A safety laser scanner hangs at a corner of a driverless robot, and its beam must lie level, 200 mm above the floor. The holder has to let a fitter set this, then keep it.

Datum: the scanner's upright optical axis, at the middle height of its fixing threads; x points outward.
- Scanner: 102 mm wide, 1.2 kg, back face at x -55. Each flank has two M5 threads at x -35, 12 mm above and below the datum.
- Wall: upright, face at x -63.6, with M5 threads 16 mm to each side at datum height.
- A cable grommet's flange on the wall begins 27 mm above the datum.
- A level guard plate lies under the scanner, its top 98 mm below the datum. The scanner's lens housing ends 4 mm above it, and reaches out to x 47. The button head of a castor's stud, 14 mm wide and 4.4 mm high, stands on the plate 50 mm from the optical axis, and reaches 4 mm under the round housing's edge.
- Adjustment: ±2.5 mm in height, ±3° in pitch.
- The robot jolts over 12 mm sills.
- Needed: 600 a year.

The threads are on the scanner's flanks and the wall is behind it, so the holder is a U: a back on the wall and two cheeks, 102 mm apart inside. One strip of 2.5 mm S235, laser cut and bent twice, then zinc plated, makes it with no welding.

Height is set at the wall. Two upright slots, 12 x 5.5 mm, give an M5 screw 3.5 mm each way. The scanner hides these screws, so the fitter levels the beam and measures its height, takes the scanner off, shifts the bracket by the difference, refits the scanner and levels it again. Pitch is set at the cheeks. Their slots, 9 x 5.5 mm, lie fore and aft, so the upper screw can move out while the lower moves in. For 3° each moves 0.6 mm, and 2 mm is there.

A guard only 4 mm under the lens housing leaves too little room. At 3° nose down the housing's front edge, 82 mm ahead of the screws, sinks about 4 mm, which alone takes up the whole gap. Lowered by 2.5 mm as well, it needs 6.5 mm and would strike the guard, 2.5 mm short. No slot in the bracket cures this, as the beam's height fixes the scanner's. So the guard's designer is asked to set its top 3 mm lower, from 15 mm behind the optical axis outward, which leaves 0.5 mm to spare. Farther back the housing sinks 3.5 mm at most, so there the plate can stay as it is, with its full thickness round the castor's stud.

The castor stud's head is in the way even with the scanner level. Lowered by 2.5 mm, the housing is only 1.5 mm above the plate, and its edge comes down on the 4.4 mm head. The same designer is asked for a headless M8 stud in its place, screwed in flush with the plate and set in high-strength threadlocker, so that the castor's lock nut can't turn it. The full adjustment hangs on these two changes; the bracket itself needs none.

The bracket is 48 mm high. Raised by the 2.5 mm asked for, its top still stays 0.5 mm below the grommet's flange. Its back leaves 6 mm behind the scanner, enough for low button heads on the wall screws.

The model, in build123d:

```python
"""Scanner bracket. The scanner tilts between its cheeks, and the slots set its height; the origin is on the optical axis."""

import math
from build123d import *

bay_chamfer = 50
wall_t = 2.5
scanner_out = 20
scanner_w = 102
scanner_gap = (scanner_out + bay_chamfer / 2) * math.sqrt(2)  # from the optical axis to the wall
scanner_screw_x = -35
scanner_screw_y = 16
CLEAR = {3: 3.4, 4: 4.5, 5: 5.5, 6: 6.6, 8: 9}
CUT = Mode.SUBTRACT


def grid(dx, dy):
    """The corners of a centred rectangle, or the ends of a centred line."""
    return [(x, y) for x in sorted({-dx / 2, dx / 2}) for y in sorted({-dy / 2, dy / 2})]


def outline(points, plane=Plane.XY):
    """A closed sketch through (u, v) or (u, v, corner radius)."""
    with BuildSketch(plane) as sketch:
        with BuildLine():
            Polyline([p[:2] for p in points], close=True)
        make_face()
        for u, v, radius in (p for p in points if len(p) == 3):
            fillet(sketch.vertices().sort_by_distance((u, v, 0))[0], radius)
    return sketch.sketch


def bent(points, t, plane, r=None):
    """The section of a sheet bent along this middle line, with inside radius r (one thickness if left out)."""
    line, left, right = [Vector(p) for p in points], [], []
    ways = [(b - a).normalized() for a, b in zip(line, line[1:])]
    for point, before, after in zip(line, ways[:1] + ways, ways + ways[-1:]):
        aside = (before + after).rotate(Axis.Z, 90) * (t / 2 / (1 + before.dot(after)))
        turn = before.cross(after).Z
        for side, sign in ((left, 1), (right, -1)):
            radius = [(r or t) + t * (turn * sign < 0)] if abs(turn) > 1e-6 else []
            side.append((*tuple(point + aside * sign)[:2], *radius))
    return outline(left + right[::-1], plane)


def slots(length, width, z0, z1, at, plane=Plane.XY, rotation=0):
    with BuildSketch(plane.offset(z0)) as plan:
        with Locations(*at):
            SlotOverall(length, width, rotation=rotation)
    extrude(plan.sketch, z1 - z0, mode=CUT)


back, cheek = wall_t / 2 - scanner_gap, (scanner_w + wall_t) / 2
with BuildPart() as bracket:
    extrude(bent([(scanner_screw_x + 12, -cheek), (back, -cheek), (back, cheek), (scanner_screw_x + 12, cheek)], wall_t, Plane.XY), 24, both=True)
    slots(9, CLEAR[5], -cheek - wall_t, cheek + wall_t, [(scanner_screw_x, z) for z in (-12, 12)], Plane.XZ)
    slots(12, CLEAR[5], back - wall_t, back + wall_t, grid(2 * scanner_screw_y, 0), Plane.YZ, rotation=90)

result = bracket.part
```
